The cutting rollers of a tray machine run in ball bearings at both ends. One housing must serve all twelve places.

- Bearing: 6210-2RS, sealed on both sides, 50 x 90 x 20 mm.
- It mounts from outside on a 20 mm plate. The plate's hole is 110 mm round, or, for knife rollers, 110.3 mm wide and 114.3 high, so that the roller can be set 2 mm up or down.
- Four M10 threads in the plate lie 72 mm to either side of the axis and 28 mm above and below it. Their screws have flanged heads, 24 mm across.
- At four places a gearmotor sits on the housing, held by the same screws. It has a 90 mm pilot, 8 mm long, and a 49 mm hollow shaft that reaches in as far.
- Radial load: allow 3 kN.
- The next roller's axis is 270 mm away. Board dust is about.
- 480 a year.

Everything that matters here is round and concentric, so it is a turned part, in 6061 aluminium. The bearing's seat (89.98 mm) and the motor's recess (90 mm, 8.5 deep) line up through one another, which keeps the hollow shaft true to the roller.

An 18 mm spigot, 109.94 mm across, puts most of the bearing inside the plate, so the load hardly levers on the screws. An 83 mm relief makes the inner shoulder touch only the outer ring. The 59 mm bore clears the hollow shaft.

The flange is 186 mm across and 18 mm thick, well inside the 270 mm pitch. Its four holes are 14.5 mm, which gives an M10 screw 2.25 mm of shift for the 2 mm setting. The hole's edge then lies up to 9.25 mm from the screw's axis: the 24 mm flanged head covers it, and a plain 16 mm head would not. Friction then holds the height: four screws at 25 kN and a friction of 0.15 resist 15 kN, five times the load.

The part in build123d (millimetres):

```python
"""Knife housing. Its bolt holes leave room to set it. A gearmotor's pilot fits the recess in its face.

Z is the roller's axis and points away from the machine; z = 0 is the plate's outer face. Y is upright in the machine.
"""

from build123d import *

SPIGOT = 8
SEATS = {50: (90, 20, 110, 186), 25: (52, 15, 62, 95, 78, 6), 20: (47, 14, 56, 90, 74, 6)}  # 6210, 6205, 6204: outside, width; spigot, flange, bolt circle, screw
KNIFE_SPIGOT = 18
KNIFE_FLANGE_T = 18
MOTOR_PILOT = 90
KNIFE_BOLTS = [(x, z) for x in (-72, 72) for z in (-28, 28)]
KNIFE_BOLT_HOLE = 14.5


def plane(axis, at):
    """The sketch plane square to an axis; its coordinates are the other two, in the order x, y, z."""
    return {"X": Plane.YZ.offset(at), "Y": Plane.XZ.offset(-at), "Z": Plane.XY.offset(at)}[axis]


def rod(axis, d, span, spots=((0, 0),), mode=Mode.ADD):
    middle = plane(axis, sum(span) / 2)
    with Locations(*[middle.location * Pos(*spot) for spot in spots]):
        Cylinder(d / 2, abs(span[1] - span[0]), mode=mode)


def drill(axis, d, span, spots=((0, 0),)):
    rod(axis, d, span, spots, Mode.SUBTRACT)


def turned(*profile, mode=Mode.ADD):
    """Revolves (diameter, z) corners about Z."""
    with BuildSketch(Plane.XZ) as half:
        Polygon(*[(d / 2, z) for d, z in profile], align=None)
    revolve(half.sketch, Axis.Z, mode=mode)


outside, width, spigot, flange = SEATS[50]
low, seat, top, pilot = -KNIFE_SPIGOT, width - KNIFE_SPIGOT, KNIFE_FLANGE_T, MOTOR_PILOT
with BuildPart() as cap:
    turned((outside + 1.2, low), (spigot - 1.26, low), (spigot - 0.06, low + 0.6), (spigot - 0.06, 0), (flange, 0), (flange, top - 1), (flange - 2, top),
           (pilot + 1.2, top), (pilot, top - 0.6), (pilot, top - SPIGOT - 0.5), (59, top - SPIGOT - 0.5), (59, seat + 2), (outside - 7, seat + 2), (outside - 7, seat),
           (outside - 0.02, seat), (outside - 0.02, low + 0.6))
    drill("Z", KNIFE_BOLT_HOLE, (0, top), KNIFE_BOLTS)

result = cap.part
```
